Wire is wound by needle round the twelve teeth of a motor's stator stack, and this part insulates the stack's rear end from it and carries a connection board. Measured from the stack's rear face and axis, with angles from one tooth's middle, anticlockwise seen from behind: teeth are 3 mm wide, with tips at radius 11.7 and slots from 12.3 to 16.6 mm, whose mouths are 1.6 mm wide; 1.1 mm holes lie at radius 17.1 at 0, 150 and 210°; slot films stand out 1.8 mm; end turns need 1.7 mm beyond them; and the 0.8 mm board lies at 3.8 mm, with 1.4 mm slots in line with the holes. Three 0.9 mm wires, 1.1 mm apart, pass outside the coils at -75°, everything fits a 37 mm bore, and the winding may reach 155 °C; 50,000 a year.

The part must stay stiff and insulating at 155 °C under the wire's pull, so it is moulded in PPS-GF40. It is a toothed ring 35.6 mm across that follows the stack's teeth and leaves the slots open for the needle.

A bar 1.8 mm high on each tooth is level with the slot films, so the wire turns over plastic, not over a steel edge. A cheek at the tooth's tip and a wall behind the coil rise to 3.8 mm. They keep the turns in place and support the board 0.3 mm above them.

Three tapered 1 mm pegs enter the stack's holes. Opposite them, 1.2 mm pins pass the board's slots and are heat-staked to heads 2 mm wide and 0.5 mm high; each head needs 0.5 x (2 / 1.2)² = 1.4 mm of spare pin. A gap 4.4 mm wide in the outer wall passes the three wires, which take 3.1 mm.

CAD program (build123d, mm):

```python
"""Rear frame. With a gap for the three wires, and three pins, drawn as heat-staked over the connection board; for the mould, staked = False gives them straight."""

import math
from build123d import *

CORE_AF = 17.8
MAGNET_T = 2.3
WRAP_T, AIR_GAP = 0.15, 0.35
ROTOR_R = CORE_AF / 2 + MAGNET_T
SLOTS = 12
TIP_R = ROTOR_R + WRAP_T + AIR_GAP
TOOTH_W, TOOTH_FROM, TOOTH_TO, YOKE_R, SLOT_CORNER_R = 3, 12.3, 16.6, 16.95, 0.4
NEEDLE_LANE = 1.2  # between the coils, and between the liner's lips in the mouth; it leaves 6.0 mm2 for 75 turns of 0.26 over the enamel
LINER_T = 0.2
LINER_LAP = 1.8
MOUTH_W = NEEDLE_LANE + 2 * LINER_T
PEG_R = 17.1
PEG_ANGLES = (0, 150, 210)
PEG_D = 1
PEG_L = 1.4
FRAME_D, FRAME_T, FRAME_H = 35.6, LINER_LAP, 3.8
STAR_BOARD_T = 0.8
STAKE_D = 1.2
STAKE_HEAD_D = 2
STAKE_HEAD_H = 0.5
TAIL_WAY_W = 4.4
TAIL_WAY_ANGLE = 75
CORNER = (Align.CENTER, Align.CENTER, Align.MIN)


def tan(degrees):
    return math.tan(math.radians(degrees))


def polar(radius, degrees):
    return radius * math.cos(math.radians(degrees)), radius * math.sin(math.radians(degrees))


def turned(corner, degrees):
    """(u, v) or (u, v, corner radius), turned about the origin."""
    cos, sin = polar(1, degrees)
    return corner[0] * cos - corner[1] * sin, corner[0] * sin + corner[1] * cos, *corner[2:]


def outline(corners, plane=Plane.XY):
    """A closed outline through (u, v) or (u, v, corner radius)."""
    with BuildSketch(plane) as sketch:
        points = [c[:2] for c in corners]
        turn = sum(a[0] * b[1] - b[0] * a[1] for a, b in zip(points, points[1:] + points[:1]))
        Polygon(*(points if turn > 0 else points[::-1]), align=None)
        for c in corners:
            if len(c) > 2:
                fillet(sketch.vertices().sort_by_distance((c[0], c[1], 0))[0], c[2])
    return sketch.sketch


HALF_SLOT = 180 / SLOTS
PEGS = [polar(PEG_R, a) for a in PEG_ANGLES]


def beside_lane(u, width):
    """The point, u along the tooth, on the side of a lane of that width down the middle of the slot."""
    return u, u * tan(HALF_SLOT) - width / 2 / math.cos(math.radians(HALF_SLOT))


def slot_wall(inset):
    """Half the slot beside the tooth along x, from the shoe to the yoke; inset: from the iron."""
    flank, radius = TOOTH_W / 2 + inset, SLOT_CORNER_R - inset
    bend = math.acos(TOOTH_TO / YOKE_R)
    return [(TOOTH_FROM + inset, flank, radius), (TOOTH_TO - inset, flank, radius), (TOOTH_TO - inset, (YOKE_R - inset) * math.sin(bend))]


def both_sides(corners):
    """With their mirror images on the next tooth."""
    return [*corners, *[turned((c[0], -c[1], *c[2:]), 2 * HALF_SLOT) for c in corners[::-1]]]


def open_slot():
    """The slot with its mouth, which runs out into the bore."""
    return both_sides([beside_lane(TIP_R - 1, MOUTH_W), beside_lane(TOOTH_FROM, MOUTH_W), *slot_wall(0)])


def toothed_ring(d):
    slot = outline(open_slot())
    with BuildSketch() as ring:
        Circle(d / 2)
        Circle(TIP_R, mode=Mode.SUBTRACT)
        with PolarLocations(0, SLOTS):
            add(slot, mode=Mode.SUBTRACT)
    return ring.sketch


def coil_space(z):
    """The twelve-sided ring in which the end turns lie."""
    with BuildSketch(Plane.XY.offset(z)) as ring:
        RegularPolygon(TOOTH_TO - LINER_T, SLOTS, major_radius=False, rotation=HALF_SLOT)
        RegularPolygon(TOOTH_FROM + LINER_T, SLOTS, major_radius=False, rotation=HALF_SLOT, mode=Mode.SUBTRACT)
    return ring.sketch


def end_frame():
    """Insulates the stack's end: a bar on each tooth, up which the liners lap, a cheek at its tip, a wall behind the coils, and pegs into the stack."""
    with BuildPart() as frame:
        extrude(toothed_ring(FRAME_D), amount=FRAME_H)
        extrude(coil_space(FRAME_T), amount=FRAME_H, mode=Mode.SUBTRACT)
        with Locations(*PEGS):
            Cone(PEG_D / 2 - 0.1, PEG_D / 2, PEG_L, align=(Align.CENTER, Align.CENTER, Align.MAX))
    return frame.part


staked = True

spare = STAKE_HEAD_H * (STAKE_HEAD_D / STAKE_D) ** 2
with BuildPart() as frame:
    add(end_frame())
    with Locations((0, 0, FRAME_T)), PolarLocations(YOKE_R, 1, -TAIL_WAY_ANGLE):
        Box(3, TAIL_WAY_W, FRAME_H, align=CORNER, mode=Mode.SUBTRACT)
    with Locations((0, 0, FRAME_H)), Locations(*PEGS):
        Cylinder(STAKE_D / 2, STAR_BOARD_T + (0 if staked else spare), align=CORNER)
    if staked:
        with Locations((0, 0, FRAME_H + STAR_BOARD_T)), Locations(*PEGS):
            Cylinder(STAKE_HEAD_D / 2, STAKE_HEAD_H, align=CORNER)

result = frame.part
```
